Between shoulder and elbow of a toy robot, this outer half shell carries one joint's gearbox and the pivot of the next; x runs outward from its seam with the inner half, y forward, z up from the shoulder's lift axis, which lies along y. Two 9.9 mm trunnions enter on that axis from y = ±12.2, in a fork 30.7 mm wide, with 28.8 mm between the 12.4 mm bosses round them; the gearbox fills y ±9, z 12.1 to −49 and x up to 12.8, and its pin ends and screw heads, above z = −29 and at z = −42, stand out as far as y ±11.1; two tubes of the inner half, 4.3 mm inside, end at x = 2.2 at (y ±8.5, z −54.5). The elbow axis lies along x at z = −73, with a 4 mm square bar to x = 20 and a gear's journal that ends at x = 7.15; there the forearm, with a 9.05 mm bore from x = 16.2, turns by 90°, passes leads with a 10 × 4 mm plug, and past straight brings a rib against this part, 10 mm above the axis, with 116 N; 100,000 a year.

The gearbox takes up 12.8 mm of the half width, so the shell is slim: 15.4 mm outside with 1.6 mm of wall, which leaves 1 mm beside the box. It is ABS, moulded and pulled along x, then painted silver. Notched ribs at z = −32 and −38.5 seat the gearbox.

The upper end is a ball of about 19.3 mm radius round the lift axis, so the gap to the shoulder stays even as the arm rises. Half holes of 10.2 mm close round the trunnions when the shells meet. The straight part below starts at z = −11.5, but its hollow 1.6 mm lower, at z = −13.1, which leaves a ledge that ties the ball on. If both started on one plane, the side walls of ball and straight part would overlap by only 0.2 to 0.4 mm, and slits of about 0.7 mm would stand open at the outer corners. The recess for the gearbox's edge reaches past the ledge, down to z = −13.6.

The lower end is a barrel of 17.5 mm radius. Its 9 mm pivot has a square hole that keeps the bar from turning, and a post behind it, 0.1 mm from the gear's journal, keeps the gear in its place. A curved slot round the pivot lets the leads follow the bend, and passes their plug: at 5.3 mm wide it takes a plug 4 mm thick up to 10.9 mm wide. A slot of 4.7 mm would take one only up to 8 mm wide, not 10.

For the forced elbow a lug, 10 mm long and 1.6 mm thick, takes the 116 N end on, along its strong direction. A rib inside backs the front wall at z = −54.5, where the forearm comes to bear if it is forced beyond its 90°.

The part in CadQuery (millimetres):

```python
"""Right upper arm outer."""

import math
import cadquery as cq

RIB = 1.1  # at its top
CORE_DRAFT = 0.55  # degrees, in cored holes
FAR = 130  # longer than any piece is deep
UPPER_ARM = 73

SCREW_D, SCREW_PILOT = 2.0, 1.58
SHAFT = 4
SLEEVE_D = 7.6
BOX_HALF = 9.0
OUTPUT_Z = (-2.8, -1.6, 1.8)  # underside, top of the web, top of the rim
AXLE_GEAR_Z = (4.2, 6.9)
LIFT_BOX_Z, LIFT_BOX_DEEP = (-49, 12.1), 12.8
BARREL_R = 17.5  # the elbow's barrel
ELBOW_WHEEL_FACE = 3

PLUG_WAY = (10, 4)  # what the plug of an arm's lead needs to pass
TRUNNION_D = 10
ARM_DEEP, ARM_WIDE, ARM_WALL = 15, 15.4, 1.6  # half sizes of the upper arm
ARM_BALL_R, ARM_BALL_HALF, BARREL_HALF = 19.5, 14.2, 15.9
SEAM_Z, SEAM_MEET = 18.5 - UPPER_ARM, 1
ELBOW_BOX_X = 2.5
ELBOW_WHEEL_X = ELBOW_BOX_X - sum(AXLE_GEAR_Z) / 2 - OUTPUT_Z[0] - ELBOW_WHEEL_FACE / 2
ELBOW_PIVOT_D, ELBOW_PIVOT_END = 9, 20.3
ELBOW_STOP_LEVER = 10
ELBOW_LUG_Y, ELBOW_LUG_END = (-4, 6), 20


def tan(degrees):
    return math.tan(math.radians(degrees))


def polar(r, degrees, centre=(0, 0)):
    return centre[0] + r * math.cos(math.radians(degrees)), centre[1] + r * math.sin(math.radians(degrees))


def outline(path, corners, inset=0.0):
    """A closed convex outline through corners (u, v, radius), moved inward by inset."""
    flat = [cq.Vector(u, v, 0) for u, v, _ in corners]
    for k, (corner, (_, _, r)) in enumerate(zip(flat, corners)):
        before = (corner - flat[k - 1]).normalized()
        after = (flat[(k + 1) % len(flat)] - corner).normalized()
        half_turn = before.getAngle(after) / 2
        inward = (after - before).normalized()
        corner = corner + inward * (inset / math.cos(half_turn))
        r = r and max(r - inset, 0.25)
        leg = r * math.tan(half_turn)
        start, end = corner - before * leg, corner + after * leg
        path = path.lineTo(start.x, start.y) if k else path.moveTo(start.x, start.y)
        if r:
            bulge = corner + inward * (r / math.cos(half_turn) - r)
            path = path.threePointArc((bulge.x, bulge.y), (end.x, end.y))
    return path.close()


def pad(y0, y1, z0, z1, x0, x1, draft):
    """A block drawn from x0 to x1. It narrows on the way by draft; a negative draft widens it."""
    wide, high = y1 - y0, z1 - z0
    less = 2 * abs(x1 - x0) * tan(draft)
    return (
        cq.Workplane("YZ", origin=(x0, (y0 + y1) / 2, (z0 + z1) / 2))
        .rect(wide, high)
        .workplane(offset=x1 - x0)
        .rect(wide - less, high - less)
        .loft(ruled=True)
    )


def post(y, z, d, x0, x1, draft):
    """A round post or hole, d across at x0. It narrows toward x1 by draft; a negative draft widens it."""
    long = x1 - x0
    return cq.Workplane(
        obj=cq.Solid.makeCone(d / 2, d / 2 - long * tan(draft), long, cq.Vector(x0, y, z), cq.Vector(1, 0, 0))
    )


def rib(y0, y1, z0, z1, top):
    """A rib that has this outline at height top, and runs on into the shell."""
    return pad(y0, y1, z0, z1, top, top + 55, -0.6)


def thread_boss(y, z, top):
    """A boss from height top into the shell, with its pilot hole."""
    return post(y, z, 2 * SCREW_D, top, top + 55, -0.6).cut(
        post(y, z, SCREW_PILOT, top - 0.1, top + 10.5 * SCREW_PILOT, CORE_DRAFT)
    )


def upper_arm_skin(t):
    """The upper arm as a solid, with its skin moved inward by t."""
    shaft = [(-ARM_DEEP - 0.1, -3, 0), (0.5 - ARM_DEEP, ARM_WIDE - 2.6, 3), (4 - ARM_DEEP, ARM_WIDE, 3), (ARM_DEEP - 4, ARM_WIDE, 3),
             (ARM_DEEP - 0.5, ARM_WIDE - 2.6, 3), (ARM_DEEP + 0.1, -3, 0)]
    ball = [(-t, -ARM_BALL_HALF, 0), (16.8, -ARM_BALL_HALF + 0.9, 2.5), (ARM_BALL_R + 0.6, 0, 28), (16.8, ARM_BALL_HALF - 0.9, 2.5),
            (-t, ARM_BALL_HALF, 0)]
    drum = [(-t, -6, 0), (BARREL_R + 6 * tan(1), -6, 0), (BARREL_R - BARREL_HALF * tan(1), BARREL_HALF, 1), (-t, BARREL_HALF, 0)]

    start = 11.5 + t  # the hollow starts lower: a ledge ties the ball on
    sloped = cq.Plane(origin=(0, 0, -start), xDir=(0, 1, 0), normal=(-tan(1), 0, -1))
    rim = outline(cq.Workplane(sloped), shaft, t).val()
    skin = cq.Workplane(obj=cq.Solid.extrudeLinear(rim, [], cq.Vector(0, 0, start - (UPPER_ARM - 3))))

    across = cq.Plane(origin=(0, 0, 0), xDir=(-1, 0, 0), normal=(0, 0, -1))
    skin = skin.union(outline(cq.Workplane(across), ball, t).revolve(360, (0, 0), (0, 1)))
    barrel = cq.Workplane("ZX", origin=(0, 0, -UPPER_ARM))
    return skin.union(outline(barrel, drum, t).revolve(360, (0, 0), (0, 1)))


def arc_slot(r, a0, a1, width, x0, x1):
    """A curved slot with round ends, about the elbow."""
    ends, half, middle = [polar(r, a) for a in (a0, a1)], width / 2, (a0 + a1) / 2
    return (
        cq.Workplane("YZ", origin=(x0, 0, -UPPER_ARM))
        .moveTo(*polar(r + half, a0))
        .threePointArc(polar(r + half, middle), polar(r + half, a1))
        .threePointArc(polar(half, a1 + 90, ends[1]), polar(r - half, a1))
        .threePointArc(polar(r - half, middle), polar(r - half, a0))
        .threePointArc(polar(half, a0 + 270, ends[0]), polar(r + half, a0))
        .close()
        .extrude(x1 - x0)
    )


def make_right_upper_arm_outer():
    box_end = LIFT_BOX_Z[0]
    seat = pad(-BOX_HALF - 0.1, BOX_HALF + 0.1, box_end - 0.1, LIFT_BOX_Z[1] + 0.1, 20, -25, -0.6)

    kept = [thread_boss(y, SEAM_Z, SEAM_MEET) for y in (8.5, -8.5)]
    kept += [rib(-20, 20, z - RIB / 2, z + RIB / 2, 3).cut(seat) for z in (-32, -38.5)]
    kept.append(rib(10, 20, SEAM_Z - 1, SEAM_Z + 1, 2.4))  # backs the front wall, where a forearm bent too far bears
    kept.append(rib(6 - RIB / 2, 6 + RIB / 2, box_end - 2.2, box_end + 1, 3).cut(seat))
    kept.append(post(0, -UPPER_ARM, SLEEVE_D + 0.4, ELBOW_WHEEL_X + BOX_HALF, 30, -0.6))

    # The skin less its room, with the ribs and bosses that are kept
    room = upper_arm_skin(ARM_WALL)
    for piece in kept:
        room = room.cut(piece)
    beyond = cq.Workplane("YZ").rect(1000, 1000).extrude(-FAR)
    half = upper_arm_skin(0).cut(beyond).cut(room)

    # Openings for the trunnion and the gearbox
    half = half.cut(cq.Workplane("XZ").circle((TRUNNION_D + 0.2) / 2).extrude(20, both=True))
    half = half.cut(pad(-BOX_HALF - 0.1, BOX_HALF + 0.1, -13.6, -8, LIFT_BOX_DEEP + 0.1, -25, -1.0))  # past the ledge

    # This rib stops the gearbox's upper end. It is trimmed to end within the ball's wall
    within = cq.Workplane("XZ").circle(ARM_BALL_R - 1).extrude(5, both=True)
    half = half.union(rib(-RIB / 2, RIB / 2, 11, 22, 0.1).cut(seat).intersect(within))

    # The forearm's leads ride in it. It is curved, so their straight plug needs more than its own thickness
    half = half.cut(arc_slot(9.5, -105, -15, PLUG_WAY[1] + 1.3, BARREL_HALF - 3, BARREL_HALF + 1))

    half = half.union(post(0, -UPPER_ARM, ELBOW_PIVOT_D, BARREL_HALF - 0.5, ELBOW_PIVOT_END, 0.6))
    lug_z = ELBOW_STOP_LEVER - UPPER_ARM
    half = half.union(pad(*ELBOW_LUG_Y, lug_z - ARM_WALL / 2, lug_z + ARM_WALL / 2, BARREL_HALF - 0.5, ELBOW_LUG_END, 0.6))
    square = SHAFT / 2 + 0.04
    return half.cut(pad(-square, square, -UPPER_ARM - square, -UPPER_ARM + square, ELBOW_PIVOT_END, 0, -CORE_DRAFT))


result = make_right_upper_arm_outer()
```
